Two suction cups of a small robot gripper hang from one flat carrier, 60 mm apart. At each cup an M10 bush passes through it, clamped between a 12 mm hexagon head and a 14 mm hexagon nut. Midway between them, four 2.2 mm screws on 22 x 13 mm, the 22 along the line of the cups, fix it to a round plastic mount 39 mm across. Each cup pulls with 3 N in work, but a hand may push one sideways with 20 N, 42 mm from the carrier, and that must leave no set. The whole head may be 100 mm long and should be light; 3,000 a year.

The hand's push decides this part, not the payload. It bends the plate with 20 x 42 = 840 N mm. Across a pair of screw holes 20 - 2 x 2.7 = 14.6 mm of width is left, so at 1 mm thickness the stress is 840 / (14.6 / 6) = 345 MPa. Soft stainless would take a set there; hard-rolled 301 springs back, and the plate weighs only about 10 g.

A width of 20 mm covers the nut's 16.2 mm corners. The ends are rounded about the bush holes, which makes the plate 80 mm long with no corners to catch.

The outline is flat and needs no forming, so it is laser-cut, then tumbled to take off the burr. Holes of 10.4 mm for the bushes and 2.7 mm for the screws give easy assembly. The price is that only the clamped screws locate the plate.

CAD program (FreeCAD, mm):

```python
"""Plate."""

import FreeCAD as App
import Part
from FreeCAD import Vector

CUP_PITCH = 60  # the round mount lies between both bush nuts
PLATE_W, PLATE_T = 20, 1  # hard-rolled, so that a hand's push on one cup leaves no set
PLATE_BUSH_HOLE, PLATE_SCREW_HOLE = 10.4, 2.7
SCREW_PITCH_X, SCREW_PITCH_Y = 22, 13

x, r = CUP_PITCH / 2, PLATE_W / 2
outline = Part.Wire([
    Part.LineSegment(Vector(-x, -r, 0), Vector(x, -r, 0)).toShape(),
    Part.Arc(Vector(x, -r, 0), Vector(x + r, 0, 0), Vector(x, r, 0)).toShape(),
    Part.LineSegment(Vector(x, r, 0), Vector(-x, r, 0)).toShape(),
    Part.Arc(Vector(-x, r, 0), Vector(-x - r, 0, 0), Vector(-x, -r, 0)).toShape(),
])
plate = Part.Face(outline).extrude(Vector(0, 0, PLATE_T))

holes = []
for sx in (-1, 1):
    holes.append(Part.makeCylinder(PLATE_BUSH_HOLE / 2, PLATE_T + 2, Vector(sx * CUP_PITCH / 2, 0, -1)))
    for sy in (-1, 1):
        pos = Vector(sx * SCREW_PITCH_X / 2, sy * SCREW_PITCH_Y / 2, -1)
        holes.append(Part.makeCylinder(PLATE_SCREW_HOLE / 2, PLATE_T + 2, pos))

result = plate.cut(holes)
Part.show(result)
```
